Between a robot's tool flange and the force sensor below it there is a gap of 0.7 mm, which must be closed against splashes and dust. Both parts are 75 mm across, and the sensor's flat rim runs inward to 58.4 mm. The flange moves by less than a hundredth of a millimetre as the sensor measures up to 50 N, so whatever fills the gap must carry next to none of that load. The product is wiped wet, and 4,000 seals are needed a year.

The seal must fill the gap without becoming a second path for the force. An O-ring would press too hard on a sensor of this range, so I use soft closed-cell foam, which also keeps water from soaking through.

The sheet is 1 mm thick and is squeezed to 0.7, or by 30%. That takes up small errors in the gap and still presses lightly. The ring runs from 66.4 to 74.4 mm across. It is 4 mm wide, stays well outside the rim's inner edge, and lies 0.3 mm inside the outer edge so that it doesn't show or catch a cloth.

A flat ring in thin foam is cut on a steel-rule die. It is glued to the sensor's rim before the flange goes on. How much it shifts the sensor's reading is to be tested.

The part in CadQuery (millimetres):

```python
"""Flange seal."""

import cadquery as cq

FOAM_T = 1
FLANGE_R = 37.5

result = (
    cq.Workplane("XY")
    .circle(FLANGE_R - 0.3)
    .circle(FLANGE_R - 4.3)
    .extrude(FOAM_T)
)
```
